- Carries four suction cups in a row and feeds them vacuum. Origin at mid-length on the underside; x along the row, z up.
- Cups: G1/8 male threads, 7.5 mm long, screwed in from below at x = ±90 and ±140.
- Vacuum comes in from above at x = −72, through a G1/8 elbow with a 5.5 mm thread.
- A plate lies on top, fixed by M5 screws at (±28, ±9.5) that reach 8 mm in.
- Each end is shut by a G1/8 plug with an 8 mm thread, under a soft cap.
- Each cup pulls up to 42 N. The fittings must not choke the flow.
- Hangs from a robot wrist, so it must be light.
- 4,000 a year.

At 4,000 a year, drilling a 330 mm deep hole in every piece is poor use of a machine. An extruded profile brings the vacuum channel with it, and a simple extrusion die is cheap. The rail is then sawn, drilled, tapped and anodised.

The section is 30 x 20 mm with an 8.8 mm channel, the tapping size for G1/8, so the ends are threaded directly. The channel lies 12.5 mm above the underside, not in the middle. Its floor is then at 8.1 mm, and the 7.5 mm cup threads end just short of it. In a centred channel they would stand 1.9 mm into the flow. The elbow's thread does enter the channel from above, by 2.4 mm, but no air has to pass it.

The M5 threads run beside the channel with 2.6 mm of metal between, and 3 mm to the outside. A length of 330 mm leaves 25 mm beyond the outer cups for the plugs.

CAD program (OpenSCAD, mm):

```openscad
// Suction rail.

$fn = 96;
eps = 0.01;

tap_drill_m5 = 4.2;
pipe = 9.73;
pipe_drill = 8.8;
rail = [330, 30, 20];
rail_corner_r = 2;
rail_bore_z = 12.5;
rail_bolts = [28, 9.5];
rail_port = -72;
cups = [-140, -90, 90, 140];

// A place on a cylinder, with z pointing outward.
module radial(r, angle, z) {
    rotate([0, 0, angle])
        translate([r, 0, z])
            rotate([0, 90, 0])
                children();
}

module corners(x, y, z = 0) {
    for (sx = [-1, 1], sy = [-1, 1])
        translate([sx * x, sy * y, z])
            children();
}

// A blind hole going down from z = 0.
module hole(d, depth) {
    translate([0, 0, -depth])
        cylinder(d = d, h = depth + eps);
}

// What a blind tapped hole removes below z = 0.
module tapped(m, drill, thread, depth) {
    hole(m, thread);
    hole(drill, depth);
}

module rail_section() {
    difference() {
        translate([0, rail[2] / 2])
            offset(r = rail_corner_r)
                offset(delta = -rail_corner_r)
                    square([rail[1], rail[2]], center = true);
        translate([0, rail_bore_z])
            circle(d = pipe_drill);  // vacuum channel
    }
}

difference() {
    rotate([90, 0, 90])
        linear_extrude(height = rail[0], center = true)
            rail_section();

    for (a = [0, 180])
        radial(rail[0] / 2, a, rail_bore_z)
            hole(pipe, 10);

    // suction cups, from the underside
    for (x = cups)
        translate([x, 0, 0])
            mirror([0, 0, 1]) {
                hole(pipe, 9.5);
                hole(pipe_drill, rail_bore_z);
            }

    translate([rail_port, 0, rail[2]]) {
        hole(pipe, 7);
        hole(pipe_drill, 9);
    }

    corners(rail_bolts[0], rail_bolts[1], rail[2])
        tapped(5, tap_drill_m5, 10, 13);
}
```
